A spherical bearing in a swinging eye is clamped to a robot's arm by one M12 screw, which pulls its inner ring toward a fixed nose. Something has to fill the gap between the two and pass on about 55 kN.

Datum is the face of the bearing's inner ring.

- The inner ring is 53.5 mm across; beyond it are a seal and the outer ring, which swing.
- The nose is 46 mm across and 5 mm from the datum.
- The pin through it all is 34.98 mm, with a lead-in of 1 mm on the radius.
- The eye has a 65 mm bore from 0 to 4 mm, and swings round your part.

The pin goes in last and blind, so your part must wait near the centre until then. Four hundred a year.

Two diameters do the two jobs. Toward the bearing the ring is 45 across, so it presses on the inner ring alone. Toward the nose it has a rim of 64, which sits in the eye's 65 bore and keeps the ring within 0.5 mm of centre. The pin's 1 mm lead-in picks that up.

Once the pin is in, it centres the ring through a bore of 35.14, and the rim runs clear of the eye by 0.5. The rim is 3 thick out of the total 5, so it stays 2 mm from the bearing's seal and outer ring.

The clamping force passes through the part between bore and shoulder. After the bore's 0.5 bevel that is 565 mm², so 55 kN makes 97 MPa, easy for C45 as rolled. The ring is turned and parted from bar.

CAD program (FreeCAD, mm):

```python
"""Thrust ring. Its rim centres it in the eye until the pin is in.
z runs from the nose, at 0, to the face of the bearing's inner ring, the datum, at 5."""

import FreeCAD as App
import Part
from FreeCAD import Vector

EASY_FIT = 0.14
EYE_BEARING = (35, 72, 28)
THRUST_RING = (45, 64, 5, 3)


def spun(profile):
    """A revolve of corners (radius, z) about z."""
    points = [Vector(x, 0, z) for x, z in profile]
    face = Part.Face(Part.makePolygon(points + points[:1]))
    return face.revolve(Vector(0, 0, 0), Vector(0, 0, 1), 360)


(shoulder, rim, thick, rim_thick), r = THRUST_RING, (EYE_BEARING[0] + EASY_FIT) / 2
part = spun([(r, 0), (rim / 2, 0), (rim / 2, rim_thick), (shoulder / 2, rim_thick), (shoulder / 2, thick), (r + 0.5, thick), (r, thick - 0.5)])

result = part
Part.show(result)
```
